A belt tensioner's aluminium arm swings 38° on a cast aluminium spindle, and a dry bearing is needed between them. Distances run from the bearing's front end towards the spindle's root.

1. Spindle: 26.1 mm across at 0, widening 1.5° a side to 28.4 mm at the root, 44.2 mm on. The bearing goes on from the front.
2. Arm bore: 29.2 mm at 0, same taper, ending at 42.2 mm. The arm must not rub on the housing's floor at the root.
3. Only the outside may slide; there is no play on the spindle. A groove 3.2 mm wide and 1.3 deep runs from the spindle's front to 14.5 mm, narrowing 1° a side to 2.6 mm wide.
4. Round the root, 37 mm of diameter is free. The spindle meets the floor in a 0.8 mm fillet.
5. The belt pulls the arm with 700 N, 21 mm in front of the front end.
6. It runs dry from -40 to 120 °C.
7. Supply: 100,000 a year.

The overhung belt load presses the front half hardest. With each half's force at its middle, 10.5 and 31.5 mm from the front end, that is 700 × 52.5 / 21 = 1,750 N, or 1,750 / (21 × 29) = 2.9 MPa, which a moulded polyamide bush can carry dry. It is heat-stabilised and holds no glass, which would score the aluminium.

The wall is 1.5 mm and follows the spindle's taper inside and out. A cast spindle varies in size, so the bush is slit along its length and springs onto it. The slit is 1.5 mm wide at the front and lies opposite the key.

The key is a spline 3 mm wide at the front and 14 mm long, which slides into the spindle's groove and shares its taper. At the root a flange 36 mm across and 1.5 thick keeps the arm off the floor, with 0.5 mm of end play. A 0.6 mm chamfer inside the flange makes room for the fillet at the spindle's root; only its edges touch the fillet, by 0.02 mm, which the slit and the end play take up.

The model, in FreeCAD:

```python
"""Pivot bush. Keyed to the spindle and slit, so that it springs onto it; the arm turns on its outside."""

from math import radians, tan
import FreeCAD as App
import Part
from FreeCAD import Vector

HOUSING_Z = 48.5
ARM_Z = 33.5
ROOM_H = 34
THRUST_Z = 4.3
SPINDLE_R, TAPER = 13, 1.5  # radius 2 mm in front of the bush; spindle, bush and bore share the casting's draft
BUSH_T = 1.5
BUSH_FLANGE_R = 18
BUSH_SLIT = 1.5
END_PLAY = 0.5
SPLINE_W = 3
SPLINE_DEPTH = 1.2
SPLINE_L = 14
PLATE_T = 3
WASHER_T = 1.5

PLATE_Z = ARM_Z + THRUST_Z - WASHER_T - PLATE_T
FLOOR_Z = HOUSING_Z + ROOM_H
BUSH_Z = ARM_Z + THRUST_Z + END_PLAY
BUSH_H = FLOOR_Z - BUSH_Z
BUSH_CHAMFER = 0.6


def spindle_r(z):
    """The tapered spindle's radius; the bush's front end is at z = BUSH_Z."""
    return SPINDLE_R + (z - PLATE_Z - PLATE_T) * tan(radians(TAPER))


def xz_face(points):
    """Face in the XZ plane from its (x, z) corners."""
    corners = [Vector(x, 0, z) for x, z in points]
    return Part.Face(Part.makePolygon(corners + corners[:1]))


def bush_slit():
    bottom = BUSH_SLIT / 2
    top = bottom + BUSH_H * tan(radians(0.5))
    profile = xz_face([(-bottom, 0), (bottom, 0), (top, BUSH_H), (-top, BUSH_H)])
    return profile.extrude(Vector(0, -(BUSH_FLANGE_R + 1), 0))


# The wedge narrows along its Y axis, which is then turned up to Z
half_w = SPLINE_W / 2
half_d = (SPLINE_DEPTH + 1.3) / 2
draft = SPLINE_L * tan(radians(1))
spline = Part.makeWedge(
    -half_w, 0, -half_d, -half_d + draft, -half_w + draft,
    half_w, SPLINE_L, half_d, half_d - draft, half_w - draft,
)
spline.Placement = App.Placement(
    Vector(0, SPINDLE_R + (1.3 - SPLINE_DEPTH) / 2, 0),
    App.Rotation(Vector(1, 0, 0), 90),
)

# Half section: drafted bore and outside, with the flange at the far end
flange_z = BUSH_H - BUSH_T
section = xz_face(
    [
        (spindle_r(BUSH_Z), 0),
        (spindle_r(BUSH_Z) + BUSH_T, 0),
        (spindle_r(BUSH_Z + flange_z) + BUSH_T, flange_z),
        (BUSH_FLANGE_R - BUSH_T * tan(radians(1)), flange_z),
        (BUSH_FLANGE_R, BUSH_H),
        (spindle_r(FLOOR_Z) + BUSH_CHAMFER, BUSH_H),
        (spindle_r(FLOOR_Z - BUSH_CHAMFER), BUSH_H - BUSH_CHAMFER),
    ]
)
bush = section.revolve(Vector(0, 0, 0), Vector(0, 0, 1), 360)
bush = bush.cut(bush_slit()).fuse(spline).removeSplitter()

result = bush
Part.show(result)
```
